Please design the outer leg of a small six-legged toy robot. It steadies the body and slides over the floor; two motor shafts between the legs do the driving.

It stands upright in the rim of a horizontal circuit board 1.6 mm thick. The board has a notch there, 1.7 mm wide, and tinned lands on both faces along the leg's line. Take the bottom of the notch, at the board's underside, as datum. Inboard of it, 9 mm of board is free above and below.

The floor lies 23 mm under the datum. With the robot level, the foot must hang 1 mm clear of it, at least 15 mm outboard. If someone leans on the robot, one foot can take 22 N upward.

Each robot has two on the left and two on the right, and we want a single part for all: 20,000 a year. Indoor use on hard floors.

The lands invite solder, so the leg is a board too: FR4, 1.6 mm thick, etched and routed. A flat plate can be turned over, so one outline serves left and right.

A slot 1.7 mm wide grips the body over 7.6 mm. Its lower edge lies on the body's underside and sets the foot's height. The slot runs 0.8 mm deeper than the grip to allow for the router's 0.5 mm corners.

From a round hip of 4.7 mm radius the thigh rises at 17°, 9.4 mm deep. The shin is 8 mm wide and drops 25° from plumb. That puts the lowest point 18.5 mm outboard and 22 mm down, which leaves the 1 mm. The toe is rounded to 2 mm so that it slides.

At the slot's end, 22 N × 17.7 mm over 23.6 mm³ gives 16.5 MPa. If the upper jaw carried everything without solder, it would see about 130 MPa, still well within the laminate.

CAD program (build123d, mm):

```python
"""Corner leg. x runs outward from its inner end, which lies 7.6 mm inboard of the notch's bottom; y runs up from the body's underside."""

import math
from build123d import *

BOARD_T = 1.6
RIDE = 23  # the body's underside above the floor
FOOT_LIFT = 1  # the feet clear the floor by more than legs and motors scatter, so that both shafts bear on it
ROUT_R = 0.5  # inside corners that the router leaves
SLOT_W, SLOT_LEAD_IN = BOARD_T + 0.1, 0.3
CORNER_GRIP = 7.6
SLOT_PAST = 0.8  # slot and notch bottom on their round corners
HIP_R, HIP_Y, THIGH_RISE = 4.7, -0.6, 17
CROTCH_X, SHIN_W, SHIN_LEAN = 15.6, 8, 25
KNEE_R, CROTCH_R, TOE_R = 6, 2, 2


def polar(length, degrees):
    return Vector(length, 0).rotate(Axis.Z, degrees)


def meet(p, p_degrees, q, q_degrees):
    """Where the line through p crosses the line through q."""
    u, v = polar(1, p_degrees), polar(1, q_degrees)
    return Vector(p) + u * ((Vector(q) - Vector(p)).cross(v).Z / u.cross(v).Z)


def round_corners(sketch, spots, radius):
    fillet([sketch.vertices().sort_by_distance(spot)[0] for spot in spots], radius)


HIP = Vector(HIP_R, HIP_Y)


def toe(on, lean):
    """The inner corner of a foot, on the shin's edge through a point."""
    rounding = TOE_R * (math.cos(math.radians(lean)) + math.sin(math.radians(lean)) - 1)
    return meet(on, 90 + lean, (0, FOOT_LIFT - RIDE - rounding), 0)


def leg_outline(back_rise, knee, knee_r, heel, tip, crotch, grip):
    """A bent band from the round hip to the foot, slotted for the body."""
    back, belly = HIP + polar(HIP_R, 90 + back_rise), HIP + polar(HIP_R, THIGH_RISE - 90)
    with BuildSketch() as outline:
        with BuildLine():
            Polyline(belly, crotch, tip, heel, knee, back)
            ThreePointArc(back, HIP - (HIP_R, 0), belly)
        make_face()
        round_corners(outline, [knee], knee_r)
        round_corners(outline, [crotch], CROTCH_R)
        round_corners(outline, [tip, heel], TOE_R)
        with Locations((grip + SLOT_PAST, 0)):
            RectangleRounded(2 * grip, SLOT_W, ROUT_R, align=(Align.MAX, Align.MIN), mode=Mode.SUBTRACT)
        round_corners(outline, [(0, 0), (0, SLOT_W)], SLOT_LEAD_IN)
    return outline.sketch


crotch = meet(HIP + polar(HIP_R, THIGH_RISE - 90), THIGH_RISE, (CROTCH_X, 0), 90)
tip = toe(crotch, SHIN_LEAN)
heel = tip + polar(SHIN_W, SHIN_LEAN)
knee = meet(HIP + polar(HIP_R, 90 + THIGH_RISE), THIGH_RISE, heel, 90 + SHIN_LEAN)
with BuildPart() as leg:
    extrude(leg_outline(THIGH_RISE, knee, KNEE_R, heel, tip, crotch, CORNER_GRIP), BOARD_T, dir=(0, 0, 1))

result = leg.part
```
